- Closes the rear of a vacuum nozzle and steadies the screwdriver bit that turns in it.
- Datum: the nozzle's rear end face, distances forward from there.
- Nozzle chamber: 8.5 mm bore, open at the rear.
- Holder behind: a 12 mm bore whose end wall is 2.15 mm behind the datum, with a 4.5 mm hole for the bit.
- Bit: 4 mm shank, 1,000 rpm, drawn out forward for replacement. A 4 x 1 mm O-ring seals it against 0.7 bar of vacuum.
- Sliding sleeve: its collar rests 15.5 mm forward and must stop after 6 mm of travel.
- Coil spring on that collar: 8 mm outside, 7 mm inside, fitted length 12.5 mm.
- If the drive stalls, the sleeve pushes back with up to 500 N.
- Quantity: 240 a year.

A steel shank turning at 1,000 rpm rubs at about 0.2 m/s with little or no oil, so I choose phosphor bronze. The 4.2 mm bore guides the bit and still lets it draw out.

One stepped, turned piece does four jobs. A spigot 8.47 mm across centres it in the chamber, and its front shoulder, 3 mm in, gives the spring its 12.5 mm. A 6.4 mm nose fits inside the coils and ends 9.5 mm forward, exactly where the sleeve must stop. In a stall, 500 N on that 18 mm² ring is 27 MPa.

At the rear, a flange 11.6 mm across and 2 mm thick is trapped between nozzle and holder with 0.15 mm of play, so it needs no screw. The O-ring sits in a recess 5.7 mm across. That squeezes the ring by 0.15 mm against the shank, enough to seal without much drag.

Spigot and bore are cut in one chucking, which keeps them concentric.

The model, in FreeCAD:

```python
"""Bit guide. Closes the nozzle and holds the O-ring; its nose centres the spring and ends the sleeve's travel.
The nozzle's rear end face lies at z = -22, and forward is toward -z."""

import FreeCAD as App
import Part
from FreeCAD import Vector

LEAD_IN = 0.5
HANGER_Z = (-28, -18)
NOZZLE_SHANK = 12
NOZZLE_SHANK_L = 6
NOZZLE_BORE = 8.5
NOZZLE_TOP = HANGER_Z[0] + NOZZLE_SHANK_L
BIT_SHANK = 4
SLEEVE_BORE = BIT_SHANK + 0.2
SLEEVE_TRAVEL = 6
SLEEVE_COLLAR_Z = (-39, -37.5)
GUIDE_FLANGE, GUIDE_SPIGOT, SEAL_D, SEAL_DEPTH = 2, 3, 5.7, 1.3


def turned(*points):
    """A body of revolution about z from (radius, z) corners."""
    corners = [Vector(r, 0, z) for r, z in points]
    profile = Part.Face(Part.makePolygon(corners + corners[:1]))
    return profile.revolve(Vector(0, 0, 0), Vector(0, 0, 1), 360)


top, step_z, end = NOZZLE_TOP + GUIDE_FLANGE, NOZZLE_TOP - GUIDE_SPIGOT, SLEEVE_COLLAR_Z[1] + SLEEVE_TRAVEL
hole, spigot, flange = SLEEVE_BORE / 2, (NOZZLE_BORE - 0.03) / 2, NOZZLE_SHANK / 2 - 0.2
guide = turned((hole, end), (3.2, end), (3.2, step_z), (spigot - 0.2, step_z), (spigot, step_z + LEAD_IN), (spigot, NOZZLE_TOP), (flange, NOZZLE_TOP), (flange, top),
               (SEAL_D / 2, top), (SEAL_D / 2, top - SEAL_DEPTH), (hole, top - SEAL_DEPTH))

result = guide
Part.show(result)
```
